An alumina plate, 61 x 28 x 0.63 mm, insulates a power circuit from a copper baseplate, and this part gives its underside a metal face that can be soldered to that base. Measured from the plate's centre, two heat sources of 256 W each cover 17 mm squares at x ±16.5, y 3.3 on the top face, where copper 0.3 mm thick covers about 1,420 mm². Nominally at least 1 mm of the plate's rim must stay bare against a 2,500 V AC test, and the plate must stay nearly flat as it cools from the joining furnace; 40,000 are needed a year.

The foil must pass heat, take solder and balance the copper on the other face. Oxygen-free copper is chosen because copper that holds oxide can blister in a reducing brazing furnace.

It is a plain rectangle of 58.6 x 25.6 mm, which leaves 1.2 mm of bare ceramic all round and reaches past both heat sources. Its 1,500 mm² are close to the 1,420 mm² on top. At the same thickness, 0.3 mm, both faces pull about equally as they cool, so the plate bends little.

It is blanked from strip, with 0.5 mm corners that suit the die. The burr faces the base, so the smooth side lies flat on the ceramic for brazing.

The model, in CadQuery:

```python
"""Back foil."""

import cadquery as cq

CERAMIC_L = 61
CERAMIC_W = 28
FOIL_T = 0.3
FOIL_R = 0.5
MARGIN = 1.2
COPPER_X, COPPER_Y = CERAMIC_L / 2 - MARGIN, CERAMIC_W / 2 - MARGIN

result = (
    cq.Workplane("XY")
    .rect(2 * COPPER_X, 2 * COPPER_Y)
    .extrude(FOIL_T)
    .edges("|Z")
    .fillet(FOIL_R)
)
```
